On a car assembly fixture, upright rods reach up to the body or carry part of an axle. This part holds one rod and sets its height.

- The rod is 40 mm in diameter and 450 mm long, with three 12.5 mm cross holes 100 mm apart. It must stand safely at any of the three heights and be clamped without play.
- Its working end is up to 300 mm above this part's top.
- A bracket plate, 12 or 20 mm thick and up to 130 mm high, joins it from the side.
- A tube of 60 mm outside and 52 mm inside hangs below it and shields the rod's lower end.
- Load: 5 kN down on the rod.
- Heights are changed with hand tools.
- Make 240 a year.

The load should rest on something positive, not on clamping friction. A threaded M12 pin goes right through sleeve and rod, 60 mm below the top, and the rod stands on it. In double shear 5 kN gives about 30 MPa. The sleeve is 88 mm across, so a pin 80 mm long has nearly 20 mm of thread on each side of the bore.

The bore is 40.5 mm, so the rod slides by hand. At the highest setting 150 mm of the rod is still in the sleeve, and the play would let the working end lean by about 1 mm. An M10 set screw, 130 mm below the top, presses the rod to one side and takes the play out.

The lower end tapers to 70 mm, which leaves a 5 mm ledge round the 60 mm tube for its weld.

It is turned from S355 hollow bar, which saves most of the boring and welds well to bracket and tube. The two cross threads follow. The M12 is tapped from one side in a single pass, with the feed locked to the spindle and a long, thin-shanked tap that reaches 100 mm. Tapped from both sides, the threads would seldom line up across the bore, and the pin would jam at the second.

The part in OpenSCAD (millimetres):

```openscad
// Pin sleeve.

$fn = 180;

SLEEVE = [88, 175];
SLEEVE_SCREW = 130;
LEG = [60, 4];
BODY_ROD = [40, 450];
CROSS_PIN = [12, 80];
CROSS_PIN_AT = 60;

r = SLEEVE[0] / 2;
l = SLEEVE[1];
bore = BODY_ROD[0] / 2 + 0.25;
eps = 0.1;

// A hole from the front of the sleeve towards +y, at height z.
module drill(d, depth, z) {
    translate([0, -r - eps, z])
        rotate([-90, 0, 0])
            cylinder(d = d, h = depth + eps);
}

difference() {
    rotate_extrude()
        polygon([
            [bore, -l],
            [LEG[0] / 2 + 5, -l],
            [r, 14 - l],
            [r, -1],
            [r - 1, 0],
            [bore, 0]
        ]);

    drill(10, r, -SLEEVE_SCREW);
    drill(CROSS_PIN[0], 2 * r + eps, -CROSS_PIN_AT);
}
```
